- Closes the front end of the worm tube on a fire monitor's tilt drive, and sets the worm's end play.
- Datum: the tube's end face, inward positive. The tube is bored 28 mm and tapped M30 x 1 for the first 7.5 mm.
- A 12 x 28 x 8 bearing has its outer face at 10 mm. The 12 mm shaft stands 1.5 mm out of it and turns.
- Worm thrust: 1.3 kN toward the plug, 2.6 kN at the motor's current limit.
- Nothing may stand out of the tube, since hoses and gloves pass there.
- Hose water outside, grease inside.
- 200 a year.

All features are round and, but for the two spanner holes, share one axis, so the plug is turned, threaded and parted from 6061 bar in one run, then drilled and anodised black.

It is 9.9 mm long, which leaves 0.1 mm of end play at the bearing when its face is flush. Screwing it in or out adjusts that, and locking compound holds and seals it. The inner 3.9 mm is a plain 27.9 shank that presses on the bearing's outer ring. A recess 23 across and 2.5 deep keeps it off the inner ring and clears the shaft's end.

Six millimetres of M30 x 1 thread carry 2.6 kN at about 10 MPa of shear, so aluminium is enough. No shaft passes through, so no lip seal is needed. Two blind 4 mm holes take a pin spanner. They stop short of the recess, so the face stays tight and nothing stands proud.

CAD program (FreeCAD, mm):

```python
"""Bearing plug; z = 0 is its outer face, flush with the tube's end, and inward is -Z."""

import math
import FreeCAD as App
import Part
from FreeCAD import Vector

LEAD_IN = 0.5
PLAY = 0.1  # on the diameter of pilots and spigots
UP = Vector(0, 0, 1)
DOWN = Vector(0, 0, -1)
WORM_Z0 = -22
SNOUT_L = 40
SNOUT_THREAD = 30
SNOUT_THREAD_L = 6
BEARING_D = 28
BEARING_W = 8


def turned(outer):
    """A round piece from its outer contour, (radius, z) with z rising."""
    points = [(0, outer[0][1]), *outer, (0, outer[-1][1])]
    section = [Vector(radius, 0, z) for radius, z in points]
    face = Part.Face(Part.makePolygon(section + section[:1]))
    return face.revolve(Vector(0, 0, 0), UP, 360)


def plain(d, z0, z1, low=LEAD_IN):
    """A straight contour with a chamfer at its low end; a negative chamfer suits a bore."""
    return [(d / 2 - low, z0), (d / 2, z0 + abs(low)), (d / 2, z1)]


def hole(at, into, d, depth):
    """A drilled blind hole, `depth` at its full diameter."""
    r = d / 2
    point = r / math.tan(math.radians(59))
    shank = Part.makeCylinder(r, depth + 1, at - into, into)
    return shank.fuse(Part.makeCone(r, 0, point, at + into * depth, into))


CAP_RECESS_D = 23
PLUG_L, PLUG_RECESS_L = SNOUT_L + WORM_Z0 - BEARING_W - 0.1, 2.5
PLUG_OUTER = [*plain(BEARING_D - PLAY, -PLUG_L, -SNOUT_THREAD_L, 0.3), *plain(SNOUT_THREAD, -SNOUT_THREAD_L, 0)]
PLUG_RECESS = plain(CAP_RECESS_D, -PLUG_L, PLUG_RECESS_L - PLUG_L, -0.3)
PLUG_HOLES = [hole(Vector(side * SNOUT_THREAD / 3, 0, 0), DOWN, 4, 4) for side in (-1, 1)]  # for a pin spanner

plug = turned(PLUG_OUTER).cut(turned(PLUG_RECESS))
for h in PLUG_HOLES:
    plug = plug.cut(h)

result = plug.removeSplitter()
Part.show(result)
```
